Inside the open end of a drone's arm tube sits a power connector, and something has to keep it in the middle. The tube's bore is 47. The connector is a block 38 x 18 and 34 long, with its four long corners cut 2 mm, flush with the tube's mouth. It has an M3 insert in one narrow side, 7 in from the mouth, and the tube has a 4.5 hole over it.

To change a motor, the crew takes out that one screw, pulls the holder out of the mouth, and then draws the connector away through the tube with its leads. So the holder must slide off the connector towards the mouth. Expect a pull of up to 150 N when the plug is parted, and rainwater running down the arm. Quantity: 400 a year.

What's needed is a round plug with a rectangular window. At 400 a year a mould isn't worth having, and the part is small and light, so I print it in PA12 powder.

It is 46.6 across, 0.4 under the bore, and 14 long. The window has the same 0.4 of play and runs straight through, so the holder slides off over the connector. Its inner end has a 1 mm chamfer to find the tube.

A 4.5 cross hole, 7 from the mouth, lets the screw pass through the holder into the connector's insert. One screw then holds both. If the holder took the whole 150 N on that screw, its 4.1 mm side would bear 12 MPa, which PA12 stands.

Two 8 mm holes, above and below the window, let water out and give a wire hook something to pull on. With the arm level, the lower one leaves a pool up to 3.5 mm deep in the bore, 11 under the connector.

CAD program (FreeCAD, mm):

```python
"""Connector holder. Slides over the connector and into the tube's mouth, and keeps the connector in the middle. z = 0 is the end at the mouth, z runs into the tube, and y is up."""

import FreeCAD as App
import Part
from FreeCAD import Vector

OUTER_D = 50
ARM_WALL = 1.5
LEAD_IN = 0.5
CLEAR = {3: 3.4, 4: 4.5, 5: 5.5, 6: 6.6}
SOCKET_END, WAY_D = 8, OUTER_D - 2 * ARM_WALL  # the tube's mouth, from the same datum as HOLDER_X; the tube's bore
ARM_CONNECTOR = (38, 18)
HOLDER_L, HOLDER_PLAY, HOLDER_X = 14, 0.4, 15
X = Vector(1, 0, 0)
SIDES = (1, -1)


def holes(points, d):
    return [Part.makeCylinder(d / 2, HOLDER_L, Vector(x, y, 0)) for x, y in points]


def bore(shape, at, axis, d, depth):
    """A flat-bottomed hole, down from each of the places."""
    return shape.cut([Part.makeCylinder(d / 2, depth, p, -axis) for p in at])


part = Part.makeCylinder((WAY_D - HOLDER_PLAY) / 2, HOLDER_L)
rim = [e for e in part.Edges if abs(e.BoundBox.ZMin - HOLDER_L) < 0.01]
part = part.makeChamfer(2 * LEAD_IN, rim)

width, height = ARM_CONNECTOR[0] + HOLDER_PLAY, ARM_CONNECTOR[1] + HOLDER_PLAY
opening = Part.makeBox(width, height, HOLDER_L, Vector(-width / 2, -height / 2, 0))
opening = opening.makeFillet(2, [e for e in opening.Edges if e.BoundBox.ZLength > HOLDER_L / 2])
part = part.cut(opening)
part = part.cut(holes([(0, s * 16) for s in SIDES], 8))  # drains, and a hold for a hook
part = bore(part, [Vector(WAY_D / 2, 0, HOLDER_X - SOCKET_END)], X, CLEAR[4], WAY_D / 2)

result = part
Part.show(result)
```
